Design the roller that turns a toothed belt round at each end of a robot's telescoping arm. The belt only rolls over it; no torque is taken off.

The belt is 20 mm wide and 3.8 mm thick in all, and runs with its teeth inward. The tooth tips of its two runs are 50 mm apart. The roller sits in a fork with a 25.2 mm gap. From each fork wall an 8 mm stub pin reaches in and carries a 608 bearing (22 mm outside, 7 mm wide). The bearings' outer faces are 24 mm apart, symmetrical in the gap. The fork's floor is 34 mm from the axis.

Belt speed reaches 2 m/s and reverses every few seconds. With 700 N in each run the roller carries 1.4 kN. It moves up and down with the arm, so mass counts. 600 a year.

Since no torque passes, the belt's teeth can ride on a plain cylinder, and no teeth need cutting. Its diameter is 50 mm, as the two runs ask. At 2 m/s it turns at about 690 rpm, and each bearing takes 0.7 kN.

The running surface is 21 mm wide, 0.5 mm more than the belt on each side. Flanges of 58 mm diameter stand 4 mm high, just above the belt's back, and keep it from climbing off. They clear the fork's floor by 5 mm. At 24 mm overall the roller has 0.6 mm to each fork wall.

Both ends have a 7 mm deep bearing seat, bored 0.01 mm under 22 mm so that the outer rings don't creep. Between them a 10 mm web with an 18 mm bore gives each ring a shoulder.

Aluminium 6061-T6 keeps the moving mass low. The part is turned from bar, and the second seat is bored in soft jaws.

The model, in FreeCAD:

```python
"""Idler."""

import FreeCAD as App
import Part
from FreeCAD import Vector

BEARING_FIT = 0.01  # M7 seats for the outer rings
BELT_W = 20
IDLER_D = 50
IDLER_W = 24
IDLER_FLANGE = 58
IDLER_WEB = 18


def turned(profile):
    """Revolves (radius, z) corners about z."""
    points = [Vector(r, 0, z) for r, z in profile]
    face = Part.Face(Part.makePolygon(points + points[:1]))
    return face.revolve(Vector(0, 0, 0), Vector(0, 0, 1), 360)


def idler_profile():
    """Half of the idler, from its middle: (radius, z) of the outside and of the bore for a 608 bearing."""
    half, groove, seat = IDLER_W / 2, BELT_W / 2 + 0.5, (22 - BEARING_FIT) / 2
    return ([(IDLER_D / 2, 0), (IDLER_D / 2, groove), (IDLER_FLANGE / 2, groove), (IDLER_FLANGE / 2, half)],
            [(seat + 0.5, half), (seat, half - 0.5), (seat, half - 7), (IDLER_WEB / 2, half - 7), (IDLER_WEB / 2, 0)])


outside, bore = idler_profile()
upper = [(r, z) for r, z in outside + bore if z > 0]
lower = [(r, -z) for r, z in reversed(upper)]
idler = turned(upper + lower)

result = idler
Part.show(result)
```
